The left hip's yaw drive stands upright on the robot's pelvis with its electronics open at the top. Cover them, and hold a flat guard plate in front of the drive for forward falls. The datum is the drive's axis, at the height of its back face. Up is positive.

- The drive is 64 mm across its lobes. Four M2.5 threads lie on a 58.6 mm circle, 22.5° to either side of the sideways line, on both sides.
- Its plug points straight forward. It is 16 mm wide, starts 20.75 mm from the axis and stands from -6.8 to +1.2 mm.
- The guard's rear face is 34.5 mm from the axis, in a direction 30° outward from straight ahead. Two 2.9 mm tapping screws hold it, 21 mm to either side of its middle, at -29 mm.
- The pelvis's top is at -36 mm.

One per robot, 40 a year. It sees knocks, and hands during service.

A cap and a hanging bracket at an odd angle would be two parts and a joint if cut from sheet. Printed in PA12 powder they are one, with no tool to pay for at 40 a year.

The cap is an octagon 60 mm across and 5 mm high, hollow, with 1.2 mm walls. A post round each drive screw carries the clamping force. The screw heads sink in and bear on 2 mm of nylon. The posts run up to the cap's top, 5 mm high, which leaves 1.1 mm round each head. If they ended under the lid, 3.8 mm up, the sinkings would leave only 0.2 mm of the lid at the octagon's corners and break out through its chamfer. The front edge is notched with 0.25 mm of play round the plug.

From the rim a 16 mm wide neck runs out and turns down as a 2 mm plate. It starts 28 mm from the axis, because the rim slants away to 28.9 mm at the neck's outward edge. From the screws' circle, at 29.3 mm, it would leave a slit 1.4 mm long and up to 0.4 mm wide at the root, where a knock could start a crack. At its foot it widens to 49 mm to reach both guard screws. Each screw bites into a boss 8 mm deep, since 2 mm of nylon would hold too little thread. The bosses point inward beside the drive, where its round outline leaves room. The bracket ends 3.5 mm above the pelvis.

The model, in CadQuery:

```python
"""Left yaw cover. z runs up from the hip's centre, 91 mm below the drive's back face; -y is forward and +x outward."""

import math
import cadquery as cq

CLEAR = {2: 2.4, 2.5: 2.7, 3: 3.4, 4: 4.5}
PILOT = {2.2: 1.7, 2.9: 2.3}  # for thread-forming screws in nylon
CASE_FLATS = 56.5
LOBE_CIRCLE = 58.6
COVER_SCREW_ANGLES = (22.5, 157.5, 202.5, 337.5)
BACK_Z = -33
COVER = 2
RECESS_Z = -29
RECESS_D = 41
SOCKET_SIZE = (16, 8.5, 5.2)
SOCKET_Z = RECESS_Z - SOCKET_SIZE[2]
TEE_BOOT = (14, 8)
YAW_Z = 58
YAW_CLOCK = 180  # the yaw drive's plug points forward
YAW_COVER_FLATS, YAW_COVER_HEIGHT, YAW_COVER_WALL = 60, 5, 1.2
GUARD_ANGLE = 30
GUARD_R = 34.5
GUARD_Z = 67
GUARD_SCREWS = [(-21, -5), (21, -5)]
GUARD_BOSS = 8
CUP_PLAY = 0.25


def polar(r, angle):
    return r * math.cos(math.radians(angle)), r * math.sin(math.radians(angle))


def octagon(flats, r, z0, z1):
    """An upright octagonal prism whose corners are rounded by r."""
    corner_r = flats / 2 / math.cos(math.radians(22.5))
    return (
        cq.Workplane("XY", origin=(0, 0, z0))
        .polyline([polar(corner_r, 22.5 + 45 * k) for k in range(8)])
        .close()
        .extrude(z1 - z0)
        .edges("|Z")
        .fillet(r)
    )


back, neck, root = YAW_Z - BACK_Z, 8, 28  # the neck's half width, and its start within the slanting rim
lid, top, (u, v) = back + YAW_COVER_HEIGHT, back + COVER - GUARD_Z, GUARD_SCREWS[1]
screws_at = [polar(LOBE_CIRCLE / 2, a + YAW_CLOCK) for a in COVER_SCREW_ANGLES]

# The guard's outer face; its normal points away from the yaw axis, and its y is up.
guard = cq.Workplane(
    cq.Plane(
        origin=(*polar(GUARD_R, GUARD_ANGLE - 90), GUARD_Z),
        xDir=(*polar(1, GUARD_ANGLE), 0),
        normal=(*polar(1, GUARD_ANGLE - 90), 0),
    )
)
guard_outline = (
    cq.Sketch()
    .polygon([
        (-u - 3.5, v - 3.5),
        (u + 3.5, v - 3.5),
        (u + 3.5, v + 3.5),
        (neck, v + 3.5),
        (neck, top),
        (-neck, top),
        (-neck, v + 3.5),
        (-u - 3.5, v + 3.5),
        (-u - 3.5, v - 3.5),
    ])
    .vertices(cq.selectors.BoxSelector((-neck - 1, v + 3, -1), (neck + 1, v + 4, 1)))
    .fillet(3)
    .reset()
    .vertices("<X or >X")
    .fillet(3.4)
    .reset()
)

cover = octagon(YAW_COVER_FLATS, 4.5, back, lid).faces(">Z").chamfer(1)
cover = cover.cut(octagon(YAW_COVER_FLATS - 2 * YAW_COVER_WALL, 3.3, back, lid - YAW_COVER_WALL))

# full height, to wall in the sunk heads
cover = cover.union(
    cq.Workplane("XY", origin=(0, 0, back)).pushPoints(screws_at).circle(7.4 / 2).extrude(lid - back)
)

cover = (
    cover
    .union(guard.center(0, top - COVER / 2).rect(2 * neck, COVER).extrude(root - GUARD_R))
    .union(guard.placeSketch(guard_outline).extrude(-COVER))
    .union(guard.pushPoints(GUARD_SCREWS).circle(6 / 2).extrude(-GUARD_BOSS))
)

# The room that the socket and its plug take
notch_start = RECESS_D / 2 - 3
cover = cover.cut(
    cq.Workplane("XY", origin=(0, -(notch_start + CASE_FLATS) / 2, YAW_Z - SOCKET_Z - TEE_BOOT[1] - CUP_PLAY))
    .rect(SOCKET_SIZE[0] + 2 * CUP_PLAY, CASE_FLATS - notch_start)
    .extrude(TEE_BOOT[1] + 2 * CUP_PLAY)
)

cover = (
    cover
    .cut(guard.pushPoints(GUARD_SCREWS).circle(PILOT[2.9] / 2).extrude(-GUARD_BOSS))
    .cut(
        cq.Workplane("XY", origin=(0, 0, back))
        .pushPoints(screws_at)
        .circle((CLEAR[2.5] + 0.1) / 2)
        .extrude(lid - back)
    )
    .cut(
        cq.Workplane("XY", origin=(0, 0, back + COVER))
        .pushPoints(screws_at)
        .circle(5.2 / 2)
        .extrude(lid - back - COVER)
    )
)

result = cover
```
